When a gripper loads a disc of 120 mm diameter into a lathe chuck, this sprung plate presses the disc square against the chuck's stops. Measured from the gripper's axis and front face, it slides on three 5 mm pins at 18 mm radius, whose heads stop its front at 16 mm. Springs round the pins push with 50 N in all. It holds four pads, each 8 mm high with an 8 mm stem: three in front at 50 mm radius, and one behind on the axis, which must end the stroke after 5 mm. Three fingers, 12 mm wide and midway between the pins, come in to 12 mm from the axis and, within 53 mm of it, stand up to 11 mm above the face. Coolant reaches everything. Each loader has two grippers, so 300 are needed a year.

At the end of its stroke the plate's back comes down to 8 mm, below the tops of the fingers, so a round disc would hit them. A three-armed star passes between them. Its hub has a 9 mm radius, 3 mm inside the fingers' closest position, and the 12 mm arms clear them by 1.4 mm.

The thickness follows from the heights: 16 − 8 − 5 = 3 mm. Each pad brings a third of 50 N, 32 mm outside its pin. At the pin hole 6.8 mm of the arm's width is left, and the stress is 16.7 × 32 / (6.8 × 3² / 6) = 52 MPa, low for S235.

The star is laser-cut. The pin holes are drilled to 5.2 mm, because the plate slides on them. Holes of 8.3 mm take the pads' stems for plug welding, at the ends of the arms and in the middle. The plate is tumbled, and blackened with its pads.

CAD program (CadQuery, mm):

```python
"""Push plate. Its back lies on z = 0, which at rest is 13 mm in front of the gripper's face; z points to the disc."""

import cadquery as cq

PUSH_T = 3
PUSH_ARM_W = 12
PUSH_PIN_R = 18
PUSH_PIN_D = 5
PAD_D = 16
PAD_STEM = 8
PAD_R = 50


def make_push_plate():
    star = (
        cq.Sketch()
        .circle(PAD_D / 2 + 1)
        .parray(PAD_R / 2, 0, 360, 3)
        .rect(PAD_R, PUSH_ARM_W)
        .reset()
        .parray(PAD_R, 0, 360, 3)
        .circle(PAD_D / 2)
        .circle(PAD_STEM / 2 + 0.15, mode="s")
        .reset()
        .parray(PUSH_PIN_R, 0, 360, 3)
        .circle(PUSH_PIN_D / 2 + 0.1, mode="s")
        .reset()
        .circle(PAD_STEM / 2 + 0.15, mode="s")
        .clean()
    )
    return cq.Workplane("XY").placeSketch(star).extrude(PUSH_T)


result = make_push_plate()
```
